Behind the robot's tail a survey antenna needs a stiff arm whose reach can be set by hand over 40 mm. Lengths run forward from the antenna's axis with the arm fully out.

- The antenna head reaches forward to 44 mm. Its channel takes a 20 mm square bar, held by two M4 screws from above at 26 and 38 mm. The space up to 19 mm must stay free for a spanner.
- On the robot a guide, 56 mm long and centred at 258 mm, has a 20.3 mm square channel. Two M4 screws 36 mm apart draw the arm up in it, at any setting.
- Two adjustable stops on the arm, one at each end of the guide, limit the travel.

The arm and what it carries weigh about 0.9 kg. The antenna must not sag by more than a few tenths of a millimetre. It stands in rain and sun. 200 a year.

Screws that must grip at any setting call for a slot along the whole arm, and the channels ask for a 20 mm square. A stock 20 x 20 section in 6063-T6 with 6 mm slots on all four sides is both. It only needs sawing to length. Slot nuts then serve the head, the guide and the stops, with no drilled holes.

Stiffness is ample. The section has about 7,300 mm⁴. Even with the whole 0.9 kg at the antenna, 230 mm behind the guide, it sags by 9 N x 230³ / (3 x 70,000 x 7,300), less than 0.1 mm.

The rail is 285 mm long. It starts at 20 mm, just clear of the spanner's space, which leaves 24 mm inside the head for both screws. It ends at 305 mm, 19 mm past the guide, to give the front stop its place.

CAD program (FreeCAD, mm):

```python
"""Outrigger rail. x points forward from its rear end, which lies 20 mm ahead of the antenna's axis. RAIL_X gives both ends from the robot's drive axle, with the arm fully out."""

import FreeCAD as App
import Part
from FreeCAD import Vector

FORE = Vector(1, 0, 0)
RAIL_X = (-302, -17)
RAIL_LIP = 1.8

RAIL_QUARTER = [(10, 10), (3.1, 10), (3.1, 10 - RAIL_LIP), (5.5, 10 - RAIL_LIP), (5.5, 6.6), (2.8, 3.9), (-2.8, 3.9), (-5.5, 6.6), (-5.5, 10 - RAIL_LIP), (-3.1, 10 - RAIL_LIP), (-3.1, 10)]
RAIL_SECTION = [Vector(0, c * y - s * z, s * y + c * z) for c, s in ((1, 0), (0, 1), (-1, 0), (0, -1)) for y, z in RAIL_QUARTER]
RAIL_ROUND = 1.5
RAIL_BORE = 4.2

length = RAIL_X[1] - RAIL_X[0]
rail = Part.Face(Part.makePolygon(RAIL_SECTION + RAIL_SECTION[:1])).extrude(FORE * length)

# The four long outer corners
corners = [e for e in rail.Edges if abs(abs(e.CenterOfMass.y) - 10) < 0.01 and abs(abs(e.CenterOfMass.z) - 10) < 0.01]
rail = rail.makeFillet(RAIL_ROUND, corners)

rail = rail.cut(Part.makeCylinder(RAIL_BORE / 2, length, Vector(0, 0, 0), FORE))

result = rail
Part.show(result)
```
